First gear of the drive in a toy robot's foot. It sits on the motor's shaft and turns a moulded gear of 40 teeth: module 0.5, 20° pressure angle, profile shift −0.3, centre distance 12.5 mm. We want 4 to 1 here.

Distances are from the motor's front face. The shaft is steel, 2.0 mm across, knurled, and ends at 9. The mating gear's teeth lie from 5.6 to 7.8, and a cover begins at 8.0, with a 4.8 hole round the shaft. The motor's boss ends at 1.6.

The motor idles at 7,700 rpm and stalls at 0.002 N m, in both directions, and children will stall it. The train is greased once and never again. It should run quietly. Two per robot: 200,000 a year.

Four to one against 40 teeth means 10 teeth. So few would be badly undercut at 20°, so I shift the profile out by 0.3 module. This matches the mate's −0.3 and keeps the centre distance at 12.5 mm. It also lifts the root circle to 4.05 mm, which leaves about 1 mm of wall over the shaft.

Stall puts only 0.002/0.0025 = 0.8 N on a tooth, so plastic is enough. Acetal is quiet and, once greased, slides well on another moulded gear. Moulding gives teeth and bore in one shot.

The bore is 1.94 mm for a press on the 2.0 knurled shaft; the knurl bites and carries the torque both ways, so no flat or key is needed.

It is 2.4 mm wide, 0.2 more than the mate, and lies from 5.4 to 7.8, so that a pinion pressed on up to 0.2 mm short still covers the mate's full face. At 0.2 short, though, it would rub on the cover at 8.0, since its tips are 6.25 mm across and the hole only 4.8. So the press must stop no more than 0.1 mm short, which leaves 0.1 mm to the cover. Its teeth are thinned by 0.04 mm for backlash.

CAD program (OpenSCAD, mm):

```openscad
// Pinion. Pressed on the knurl of the motor's shaft. z = 0 is its end toward the motor, 5.4 from the motor's front face.

$fn = 96;

PIN_D = 2;
// the pinion is shifted out, its mate in by as much
MODULE = 0.5;
SHIFT = 0.3;
BACKLASH = 0.04;
PINION_TEETH = 10;
GEAR_W = 2.2;

FLANK_STEPS = 12;
eps = 0.01;

pressure = 20;
pitch_r = MODULE * PINION_TEETH / 2;
base = pitch_r * cos(pressure);
tip = pitch_r + MODULE * (1 + SHIFT - 0.05);
root = pitch_r - MODULE * (1.25 - SHIFT);
start = max(base, root);  // the involute begins here, a radial line leads to it from the root

function toward(radius, degrees, about = [0, 0]) =
    about + radius * [cos(degrees), sin(degrees)];

function involute(a) = tan(a) - a * PI / 180;

// half the angle of a tooth at radius r
function half(r) =
    ((MODULE * (PI / 2 + 2 * SHIFT * tan(pressure)) - BACKLASH) / (2 * pitch_r)
        + involute(pressure) - involute(acos(min(base / r, 1)))) * 180 / PI;

function at(r, way, k) = toward(r, 360 * k / PINION_TEETH + way * half(r));

// points of the arc from a through b to c
function arc(a, b, c) =
    let (
        u = b - a,
        v = c - a,
        centre = a + [v.y * (u * u) - u.y * (v * v), u.x * (v * v) - v.x * (u * u)] / (2 * cross(u, v)),
        p = a - centre,
        q = c - centre,
        from = atan2(p.y, p.x),
        sweep = atan2(cross(p, q), p * q)
    )
    [for (i = [0 : FLANK_STEPS]) toward(norm(p), from + sweep * i / FLANK_STEPS, centre)];

// An involute gear of 20 degrees; a tooth lies on +x.
module gear_outline() {
    middle = (start + tip) / 2;
    polygon([
        for (k = [0 : PINION_TEETH - 1])
            each concat(
                [at(root, -1, k)],
                arc(at(start, -1, k), at(middle, -1, k), at(tip, -1, k)),
                arc(at(tip, 1, k), at(middle, 1, k), at(start, 1, k)),
                [at(root, 1, k)]
            )
    ]);
}

module pinion() {
    difference() {
        linear_extrude(height = GEAR_W + 0.2)
            gear_outline();
        translate([0, 0, -eps])
            cylinder(r = (PIN_D - 0.06) / 2, h = GEAR_W + 0.2 + 2 * eps);
    }
}

pinion();
```
